The tip of a quadcopter's arm is the first thing to hit a rock. Design a replaceable bumper for it, 2,000 a year.

Measure from the motor's axis outward along the arm, and up from the arm's underside. The arm is 6 mm thick. Beyond the motor its half width falls from 11.4 mm at 8 mm to 3.5 mm at 21 mm, where it ends square; the corners have a 3 mm radius. Heads of the motor's screws fill the underside up to 9.8 mm and must stay reachable. A blind hole in the underside, 3 mm across and 4.5 mm deep, lies at 15 mm. The rotor turns above the arm, so nothing may rise past the arm's top face. The underside stands 5.5 mm above the ground.

Expect hard knocks from the end, the sides and below, outdoors. A user should be able to change it by hand.

Knocks call for something soft that springs back, and 2,000 a year justify a mould, so the guard is injection-moulded in TPU.

It is a shallow cap round the tip: a 1.2 mm floor under the arm and a wall round its edge, 1.1 mm thick at the floor and 0.9 mm at the rim, with 0.1 mm play so that it slips on. The wall is 5.5 mm high and ends 0.5 mm below the arm's top, well away from the rotor. It has 1° of draft.

The cap starts 10 mm from the motor's axis, just past the screw heads, so the motor can be removed with the guard in place. The side toward the motor is open.

A stud 3.1 mm across and 4 mm long presses into the arm's 3 mm hole. The soft material gives by the 0.1 mm, holds by friction and can be pulled out by hand. No screw or glue is needed.

The part in CadQuery (millimetres):

```python
"""Arm guard. A cap on the arm's tip, beyond the motor screws; z = 0 is the arm's underside."""

import cadquery as cq

ARM_T = 6
ARM_W = 14
PAD = [(-23, ARM_W / 2), (-14, 8.2), (-8, 11.4), (0, 10), (8, 11.4), (21, 3.5)]  # half outline about the motor
PAD_R = 3
GUARD_T, GUARD_WALL, GUARD_FROM = 1.2, 1.2, 10
STUD_X, STUD_D, STUD_L, STUD_PRESS = 15, 3, 4, 0.1  # holds the guard
DRAFT = 1


def pad_outline(grow):
    points = [(x, -y) for x, y in PAD] + [(x, y) for x, y in PAD[::-1]]
    pad = cq.Face.makeFromWires(cq.Wire.makePolygon([cq.Vector(x, y, 0) for x, y in points], close=True))
    return pad.fillet2D(PAD_R, pad.Vertices()).outerWire().offset2D(grow)[0]


floor = (
    cq.Sketch()
    .face(pad_outline(GUARD_WALL))
    .push([(GUARD_FROM - 50, 0)])
    .rect(100, 100, mode="s")
    .reset()
)
wall = (
    cq.Sketch()
    .face(pad_outline(GUARD_WALL))
    .face(pad_outline(0.1), mode="s")
    .push([(GUARD_FROM - 50, 0)])
    .rect(100, 100, mode="s")
    .reset()
)

guard = cq.Workplane("XY").workplane(offset=-GUARD_T).placeSketch(floor).extrude(GUARD_T)
guard = guard.union(cq.Workplane("XY").placeSketch(wall).extrude(ARM_T - 0.5, taper=DRAFT))
guard = guard.union(
    cq.Workplane("XY").center(STUD_X, 0).circle((STUD_D + STUD_PRESS) / 2).extrude(STUD_L)
)

result = guard
```
